Every arm of the drone ends in an electrical socket that the customer's motor unit plugs into. Something has to hold that socket in the arm and close the tube round it.

The arm is aluminium tube with a 33 mm bore. The socket is a round insert, 28 mm in diameter and 13 mm long. Its front face must lie 1.5 mm inside the tube's mouth, which is the datum. A 9.5 mm harness with its soldered wires leaves the back of the socket and pulls it inward lightly. Plugging and unplugging may put 100 N on it either way. The fit must absorb the scatter of drawn tube.

It sees spray, vibration and summer heat near the motor. 12,000 pieces a year.

Plugging and the harness both push the socket inward, so it wants a ledge behind it, and a cup gives that. At 12,000 a year the cup is injection-moulded in PA6-GF30, which stays stiff in the heat.

Outside it is 32.7 mm at the back, 0.3 mm under the tube's bore, and tapers by 0.6° toward the front. The gap is filled with glue, which also closes the tube. Over some 1,480 mm² of bond, 100 N is only 0.07 MPa.

The seat is 28.2 mm at the ledge and opens by the same 0.6°, so the core draws and glue has room round the socket. It is 13 mm deep, flush with the socket's face. The ledge is 1.5 mm thick with a 25 mm hole, which leaves the contacts free for soldered wires.

The model, in build123d:

```python
"""Socket holder. A cup that is glued into the outer tube's mouth, shuts it, and holds the motor's socket against plugging and against the harness's pull. x = 0 is the ledge that the socket stands on, and the tube's mouth is at x = 14.5."""

from build123d import *

CORE_DRAFT = 0.6
TUBE_D = 35  # the seat of clamp-on motor units for 35 mm arms
OUTER_WALL = 1
MOTOR_SOCKET_D = 28
MOTOR_SOCKET_L = 13
HOLDER_WALL, HOLDER_PLAY, HOLDER_GLUE = 1.5, 0.3, 0.1

back = Plane.YZ.offset(-HOLDER_WALL)
with BuildPart() as holder:
    with BuildSketch(back):
        Circle((TUBE_D - HOLDER_PLAY) / 2 - OUTER_WALL)
    extrude(amount=HOLDER_WALL + MOTOR_SOCKET_L, taper=CORE_DRAFT)
    with BuildSketch(Plane.YZ):
        Circle(MOTOR_SOCKET_D / 2 + HOLDER_GLUE)
    extrude(amount=MOTOR_SOCKET_L, taper=-CORE_DRAFT, mode=Mode.SUBTRACT)
    with Locations(back):
        Hole(MOTOR_SOCKET_D / 2 - HOLDER_WALL)

result = holder.part
```
